- Hangs inside the hinged canopy of a fibre splicer. It guides two pins that press the fibres down, and holds two lamps.
- Datum: splice point. Fibre along x, electrodes along y, z up, canopy shut (mm).
- Canopy: two bosses end at z = 14.5, x = ±16, with M2 threads.
- Pins: 2.8 across, upright at x = ±6.5, sprung from above. Each has a 5 mm collar whose underside is at z = 15.2 in work. They must not fall out when the canopy opens.
- Lamps: 3 mm LEDs with a 3.8 mm flange. They aim at the splice from 45° either side of upright, square to the fibre, 10 to 20 away.
- Below: electrodes, bare up to y = ±10, at about 3 kV. Their caps reach z = 3.4 from y = 10, and z = 6 from y = 15.
- One per product, 2,500 a year.

The bridge hangs over bare electrodes at 3 kV, so it is plastic: flame-retardant polycarbonate, moulded, with the holes drilled in a jig so that pins and lamps line up.

Its section is a small roof. Two flanks slope at 45 degrees, so each lamp hole is square to its surface and the flange seats flat, 14.5 mm from the splice. The flanks are 2.5 mm thick and end at y = 13.5, about 5 mm above the electrode axis. That clears the low part of the caps beneath them and stops short of the high part.

The flat top is 4 mm thick, to guide the pins in reamed 3 mm holes. When the canopy opens, each pin drops 0.7 mm until its collar rests on the bridge. At 40 mm long, the piece reaches 4 mm past the two fixing screws.

CAD program (CadQuery, mm):

```python
"""Presser bridge. Of plastic, as it hangs over the bare electrodes."""

from math import sqrt
import cadquery as cq

PRESSER_X = 6.5
BRIDGE_TOP, BRIDGE_SCREWS, LAMP_SEAT = 14.5, (-16, 16), 14.5

LAMP_FACE = LAMP_SEAT * sqrt(2)
HALF_SECTION = [
    (LAMP_FACE - BRIDGE_TOP, BRIDGE_TOP),
    (13.5, LAMP_FACE - 13.5),
    (11.7, LAMP_FACE - 15.3),
    (LAMP_FACE - BRIDGE_TOP + 0.4, BRIDGE_TOP - 4),
]
BRIDGE_SECTION = HALF_SECTION + [(-y, z) for y, z in reversed(HALF_SECTION)]
BRIDGE_LENGTH = 2 * BRIDGE_SCREWS[1] + 8

bridge = (
    cq.Workplane("YZ")
    .polyline(BRIDGE_SECTION)
    .close()
    .extrude(BRIDGE_LENGTH, both=True)
)
# The bends are rounded by 0.5, the ends of the legs by 0.4
bridge = bridge.edges("|X").filter(lambda e: abs(e.Center().y) < 10).fillet(0.5)
bridge = bridge.edges("|X").filter(lambda e: abs(e.Center().y) > 10).fillet(0.4)

# The ends have a draft of 1 degree
block = cq.Workplane("XY").rect(BRIDGE_LENGTH, BRIDGE_LENGTH).extrude(BRIDGE_TOP + 1, taper=1)
bridge = bridge.intersect(block)

# Screw holes and reamed presser holes
bridge = (
    bridge.faces(">Z")
    .workplane(origin=(0, 0, BRIDGE_TOP))
    .pushPoints([(x, 0) for x in BRIDGE_SCREWS])
    .hole(2.2)
)
bridge = (
    bridge.faces(">Z")
    .workplane(origin=(0, 0, BRIDGE_TOP))
    .pushPoints([(-PRESSER_X, 0), (PRESSER_X, 0)])
    .hole(3)
)

# Lamp holes, square to the slanted legs
for side in (1, -1):
    seat = cq.Plane(
        origin=(0, side * LAMP_FACE / 2, LAMP_FACE / 2),
        xDir=(1, 0, 0),
        normal=(0, side, 1),
    )
    bridge = bridge.cut(cq.Workplane(seat).circle(3.1 / 2).extrude(-3.5))

result = bridge
```
